An electric actuator swivels between two supports on a lifting head. This part is the upper support. Datum: the swivel axis and the top of the actuator's body.

- Swivel: a shoulder screw, 25 mm diameter and 16 mm long under its head, seated on the body. It turns in a pressed bush, 32 mm outside and 12 mm long.
- Root: an upright steel rib, 25 mm thick. Its near face runs parallel to a line through the axis, 63.4 mm away, from 9.4 mm behind the axis to 115.6 mm ahead. The rib's top edge is 0.5 mm above the body.
- Force: half of the actuator's 45 kN, push or pull, within 25 degrees of the rib's direction.
- The actuator turns below the part and must not rub.
- Free space above. One per machine, 100 machines a year.

The plate is a short cantilever that carries 22.5 kN sideways from the bush to the rib. It lies flat on the rib's top edge and is welded there, so the force acts in its plane, where it is stiff.

I choose 15 mm S355, plasma-cut. Rolled 15 mm plate may come 1 mm too thick: with the 0.5 mm gap below, it would take 16.5 mm of the screw's 16 mm shoulder, and the head would clamp it. So the top is faced, 40 mm across round the hole, to leave 14 mm, which also cleans up plate that comes thin; this is done after welding, in the set-up that reams the hole. With the gap, the faced plate fills 14.5 of the shoulder's 16 mm; the rest is running clearance under the head. The 12 mm bush fits inside the 14 mm.

The outline joins a 38 mm radius round the bush to a root 117 mm long across the full width of the rib. Bending at the rib's face is worst with the force 25 degrees off the rib's direction, as the root's middle lies 49.1 mm ahead of the axis: 22.5 x (63.4 cos 25° + 49.1 sin 25°) = 1,760 N·m, or about 51 MPa. The direct pull adds 5 MPa, and S355 yields at 355 MPa. The eye, less the facing, sees 22,500 / (44 x 15 - 8 x 1) = 35 MPa. The plate stops 8 mm short of the rib's front end and leaves a ledge for the weld. The 32 mm hole is reamed in a jig.

CAD program (FreeCAD, mm):

```python
"""Trunnion plate, in the lifting head's own coordinates, z up: the swivel axis stands at x = -85, y = 225, and the top of the actuator's body lies at z = 244.5."""

import math
import FreeCAD as App
import Part
from FreeCAD import Vector

PLATE = 8
LEVER_T = 12
KNUCKLE_Y = 20
KNUCKLE_FRONT = 45
CARRIER_Z = 80
SWING_FORK = 105
ARM_T = 15
TRUNNION = (-85, 225)
SWING_BODY = (90, 94)
UPPER_ARM_T = 25
RIB_T = 25
RIB_LEAN = -35
HEAD_FACING = (40, 14)  # under the screw's head: its diameter, and the thickness that it leaves
SWING_ROD_Z = CARRIER_Z + SWING_FORK + UPPER_ARM_T / 2
BUSH = {25: (32, 25), 35: (42, 40)}  # by pin: outside, and a length that is not used here; this part's bush is 12 long


def polar(r, angle, centre=(0, 0)):
    return (centre[0] + r * math.cos(math.radians(angle)), centre[1] + r * math.sin(math.radians(angle)))


def turned_by(point, angle):
    return polar(math.hypot(*point), math.degrees(math.atan2(point[1], point[0])) + angle)


def bearing_to(a, b):
    return math.degrees(math.atan2(b[1] - a[1], b[0] - a[0]))


def shifted(points, by):
    return [(u + by[0], v + by[1]) for u, v in points]


def around(*eyes):
    """The taut outline round circles (u, v, radius), taken anticlockwise; radius 0 is a sharp corner."""
    pairs = list(zip(eyes, eyes[1:] + eyes[:1]))
    ways = [bearing_to(a, b) - math.degrees(math.acos((a[2] - b[2]) / math.dist(a[:2], b[:2]))) for a, b in pairs]
    edges = []
    for k, (a, b) in enumerate(pairs):
        if a[2]:
            start, sweep = ways[k - 1], (ways[k] - ways[k - 1]) % 360
            points = [Vector(*polar(a[2], start + sweep * t, a), 0) for t in (0, 0.5, 1)]
            edges.append(Part.Arc(*points).toShape())
        edges.append(Part.LineSegment(Vector(*polar(a[2], ways[k], a), 0), Vector(*polar(b[2], ways[k], b), 0)).toShape())
    return Part.Face(Part.Wire(edges))


KNUCKLE_CORNER = (KNUCKLE_FRONT, KNUCKLE_Y + LEVER_T / 2)
RIB_SPAN, RIB_TOP, TOP_PLATE_Z = (-230, 70), -105, SWING_ROD_Z + SWING_BODY[1] / 2 + 0.5  # the first two run along the rib's far face, from KNUCKLE_CORNER; the third is the height of the rib's top edge


def on_rib(along, out=0):
    return shifted([turned_by((along, out), RIB_LEAN)], KNUCKLE_CORNER)[0]


outline = around((*on_rib(RIB_SPAN[0]), 0), (*on_rib(RIB_TOP - PLATE), 0), (*on_rib(RIB_TOP - PLATE, RIB_T), 0), (*TRUNNION, 38))
plate = outline.translated(Vector(0, 0, TOP_PLATE_Z)).extrude(Vector(0, 0, ARM_T))
bore = Part.makeCylinder(BUSH[25][0] / 2, ARM_T + 2, Vector(*TRUNNION, TOP_PLATE_Z - 1))
facing = Part.makeCylinder(HEAD_FACING[0] / 2, ARM_T, Vector(*TRUNNION, TOP_PLATE_Z + HEAD_FACING[1]))  # faced after welding

result = plate.cut(bore).cut(facing)
Part.show(result)
```
